A small solenoid trips a breaker on short circuit. Its magnetic circuit needs an outer return path from the fixed core at one end to the moving plunger at the other.

From the solenoid's axis: the winding is 14.6 mm in diameter. With its two insulating washers, each 14 mm across, it is 15.1 mm long and must fit inside. The core has a 4.0 mm spigot that will be staked at the lower end. A plastic tube, 7.4 mm in diameter, holds the plunger and passes out at the upper end. The winding's leads leave to the front and the right, so those sides stay open. In the housing the part rests on a rib 9.1 mm behind the axis, between side ribs 11.7 mm apart that locate it.

It touches no live part. The air is dry. 400,000 a year, so keep it to one piece.

A U of steel strip closes the path round the back and leaves front and sides open for the leads. DC01 is a soft low-carbon steel that carries flux well and bends easily; a progressive die pierces and bends it, and nickel plating keeps off rust.

The strip is 1.2 mm thick and 11.5 mm wide, 0.1 mm clear of each side rib. Outside length is 17.7 mm, so 15.3 mm remains inside for the 15.1 mm winding and washers. The back's inner face is 7.9 mm from the axis, 0.6 mm off the winding, and its outer face rests on the rib at 9.1 mm.

The lower leg has a 4.1 mm hole for the core's spigot, the upper one a 7.5 mm hole for the tube. Both legs reach 6 mm in front of the axis, which leaves at least 2 mm of steel round the larger hole. The bends have 0.8 mm inner radius.

The part in build123d (millimetres):

```python
"""Yoke. The solenoid's axis is x, which runs up from the lower leg's outer face; y points to the front."""

from build123d import *

YOKE_L = 17.7
YOKE_T = 1.2
YOKE_R = 0.8
YOKE_W = 11.5
YOKE_PATH = [(0.6, 6), (0.6, -8.5), (YOKE_L - 0.6, -8.5), (YOKE_L - 0.6, 6)]
TUBE_D = 7.4
SPIGOT_D = 4
YOKE_HOLES = (SPIGOT_D + 0.1, TUBE_D + 0.1)
CUT = Mode.SUBTRACT


def band(path, t, r):
    """The edge view of a strip that is bent along a path, with inner radius r."""
    with BuildSketch() as sketch:
        with BuildLine():
            middle = FilletPolyline(*path, radius=r + t / 2)
        across = (middle % 0).rotate(Axis.Z, 90) * t / 2
        with BuildLine(mode=Mode.PRIVATE):
            edge = Line(middle @ 0 - across, middle @ 0 + across)
        sweep(edge, middle)
    return sketch.sketch


def prism(sketch, z0, z1, mode=Mode.ADD):
    extrude(sketch.moved(Pos(0, 0, z0)), z1 - z0, dir=(0, 0, 1), mode=mode)


with BuildPart() as p:
    prism(band(YOKE_PATH, YOKE_T, YOKE_R), -YOKE_W / 2, YOKE_W / 2)
    for x, d in zip((0, YOKE_L), YOKE_HOLES):
        with Locations((x, 0)):
            Cylinder(d / 2, 4, rotation=(0, 90, 0), mode=CUT)

result = p.part
```
